Under the clear, unbroken film of a steriliser's control panel, a key passes the finger's push of about 3 N to a small switch, over a travel of 0.3 mm. Heights count from the circuit board: the switch's body is 12 mm square and 3.5 mm high, its round stem of 6.8 mm diameter ends at 7.2 mm, and the panel's face, with an oval opening of 22 x 17 mm centred on the stem, reaches from 5.5 to 8.5 mm, where the film lies on it. With four to a machine, 8,000 keys a year are required; they stay dry at room temperature, beside low-voltage electronics.

The film has to lie flat over the key, so the key's top must be level with the face at 8.5 mm. The key is 4.4 mm high and starts 4.1 mm above the board. Fully pressed, it still clears the switch's body by 0.3 mm.

Its oval of 21 x 16 mm leaves 0.5 mm all round in the opening. A brim, 1 mm thick, reaches 0.9 mm behind the opening's edge, so a key that works loose can lift the film by 0.4 mm at most. The brim sits 0.4 mm behind the face; without that gap, small errors in height could hold the switch down.

The stem ends against the underside of the key's top, which takes the push directly. Round it is a socket with six flats, 6.7 mm apart. They grip the 6.8 mm stem on six narrow lines, and so need less force to press on than a tight round hole.

Flame-retardant ABS is injection-moulded with 1.3 mm walls, and gated on the brim, where the mark stays hidden.

CAD program (CadQuery, mm):

```python
"""Key, with z = 0 at its underside, 4.1 mm above the circuit board."""

import math

import cadquery as cq

KEY_W = 21
KEY_L = 16
KEY_H, KEY_WALL, KEY_BRIM, BRIM_T, STEM_D = 4.4, 1.3, 1.4, 1, 6.8


def tapered_ellipse(inset, height):
    return (
        cq.Workplane("XY")
        .ellipse(KEY_W / 2 - inset, KEY_L / 2 - inset)
        .workplane(offset=height)
        .ellipse(KEY_W / 2 - inset - 0.1, KEY_L / 2 - inset - 0.1)
        .loft()
    )


# the brim keeps it in the housing
brim = (
    cq.Workplane("XY")
    .ellipse(KEY_W / 2 + KEY_BRIM, KEY_L / 2 + KEY_BRIM)
    .extrude(BRIM_T)
)

# six flats grip the switch's stem as ribs do
socket = (
    cq.Workplane("XY", origin=(0, 0, BRIM_T))
    .circle(STEM_D / 2 + 1.4)
    .polygon(6, (STEM_D - 0.1) / math.cos(math.pi / 6))
    .extrude(KEY_H - KEY_WALL - BRIM_T)
)

result = (
    brim.union(tapered_ellipse(0, KEY_H))
    .cut(tapered_ellipse(KEY_WALL, KEY_H - KEY_WALL))
    .union(socket)
)
```
